The three secondary windings of a transformer meet in one star-point conductor. Let x = 0 be the middle coil. Aluminium leads, 40 wide, come up under the conductor at x = -205, 0 and 205, and one more bar, also 40 wide, leaves from its front edge at x = -275 for the neutral terminal. All four are to be joined for good, since nobody can service a joint up there. Two insulating supports hold it from above by M8 bolts at x = -140 and 65. It may carry 278 A continuously, in air near 95 °C. Sideways there is room from x = -320 to 320. Build rate is 300 a year.

Permanent joints between aluminium parts mean welding, so this bar is aluminium too: 6101-T6, a conductor grade that is stiff enough to span its supports.

The section is 40 x 6, or 240 mm², which carries 278 A at 1.2 A/mm². At the bolt holes (40 - 9) × 6 = 186 mm² remains, and 1.5 A/mm² over so short a length does no harm in the hot air.

It runs from x = -303 to 233, 536 in all. That is 8 mm past the outermost bars at each end, which gives the weld a land to sit on. Two 9 mm holes take the support bolts.

Flat bar comes in this section, so the piece is sawn to length and drilled. It has no bends and no plating, because no bolted joint carries current here.

The part in build123d (millimetres):

```python
"""Neutral bar. Star point, underside on z = 0; the three leads and the riser are welded to it wherever they meet it."""

from build123d import *

ON_BASE = (Align.CENTER, Align.CENTER, Align.MIN)
CLEAR = {4: 4.5, 6: 6.6, 8: 9, 10: 11, 12: 13.5}
LEG_W = 85
WINDOW_W = 120
LEG_PITCH = LEG_W + WINDOW_W
BAR_W = 40
BAR_T = 6
WELD_LAND = 8  # from a bar's end to the edge of what it is welded to
ARM_XS = (-329, -65, 140, 329)
SUPPORT_XS = [-x for x in ARM_XS[1:3]]
X0_X = -275

left, right = X0_X - BAR_W / 2 - WELD_LAND, LEG_PITCH + BAR_W / 2 + WELD_LAND
with BuildPart() as bar:
    with Locations(((left + right) / 2, 0)):
        Box(right - left, BAR_W, BAR_T, align=ON_BASE)
    with Locations(*[(x, 0) for x in SUPPORT_XS]):
        Hole(CLEAR[8] / 2)

result = bar.part
```
